- Hub of a free-running wheel, the middle one of three inside a robot's track.
- Datum: middle plane of the wheel's disc, outward positive.
- Wheel disc: 4 mm thick, bore 50.2, four 9 mm holes on a 74 mm circle for M8 × 16 bolts from outside. The disc is flat out to radius 47.
- Fixed axle: 20 mm, with a shoulder at −30 and an end washer at +33.
- Two 6004 bearings (20 × 42 × 12), at −30 to −18 and +21 to +33, with a 39 mm spacer between the inner rings.
- Load: 610 N radial, and 600 N sideways at the ground, 153 mm below the axle.
- Mud and water.
- Quantity: 40 a year.

Sideways force is the hard case: 600 N at 153 mm, over bearings 51 mm apart, puts 1.8 kN on each. The hub therefore uses the whole 63 mm between shoulder and washer, with a bearing at each end.

The hub turns round a fixed axle, so the outer rings see a turning load and must be tight. Both seats are bored to 41.98 mm. The inner bearing stops on a shoulder. The outer seat is 0.5 mm deeper than its bearing, so that bearing is pressed in until it meets the spacer, not the hub.

It is turned from 6061-T6. A 50 mm nose centres the wheel, and a 92 mm flange stays within the flat of the disc. The flange is 12 mm thick and tapped through, so an M8 × 16 bolt fills the whole thread.

The part in OpenSCAD (millimetres):

```openscad
// Idler hub. The inner 6004 stands on its shoulder; the outer one is pressed in until it meets the spacer.

$fn = 96;

RIM_W = 66;
RIM_DISC = 4;
RIM_BOLT_R = 37;
RIM_BOLTS = 4;
RIM_BOLT_HOLE_D = 8;
HUB_D = 50;
HUB_FLANGE_D = 92;
HUB_FLANGE_T = 12;
HUB_BACK = 30;
TIGHT_SEAT = -0.02;
HUB_SPACER_L = HUB_BACK + RIM_W / 2 - 24;

seat_d = 42 + TIGHT_SEAT;
inner_seat = 12;
bore_d = 36;
edge = 0.5;
eps = 0.01;

// The half section of a turned piece about z.
module hub_blank() {
    back = -HUB_BACK;
    front = RIM_W / 2;
    flange_front = -RIM_DISC / 2;
    flange_back = flange_front - HUB_FLANGE_T;
    shoulder = back + inner_seat;
    outer_seat = shoulder + HUB_SPACER_L - 0.5;

    polygon([
        // outside, with a chamfer at each end
        [HUB_D / 2 - edge, back],
        [HUB_D / 2, back + edge],
        [HUB_D / 2, flange_back],
        [HUB_FLANGE_D / 2, flange_back],
        [HUB_FLANGE_D / 2, flange_front],
        [HUB_D / 2, flange_front],
        [HUB_D / 2, front - edge],
        [HUB_D / 2 - edge, front],
        // bore, with a chamfer at each end
        [seat_d / 2 + edge, front],
        [seat_d / 2, front - edge],
        [seat_d / 2, outer_seat],
        [bore_d / 2, outer_seat],
        [bore_d / 2, shoulder],
        [seat_d / 2, shoulder],
        [seat_d / 2, back + edge],
        [seat_d / 2 + edge, back]
    ]);
}

module hub() {
    difference() {
        rotate_extrude() hub_blank();

        for (k = [0 : RIM_BOLTS - 1])
            rotate([0, 0, 45 + 360 * k / RIM_BOLTS])
                translate([RIM_BOLT_R, 0, -RIM_DISC / 2 - HUB_FLANGE_T - eps])
                    cylinder(d = RIM_BOLT_HOLE_D, h = HUB_FLANGE_T + 2 * eps);
    }
}

hub();
```
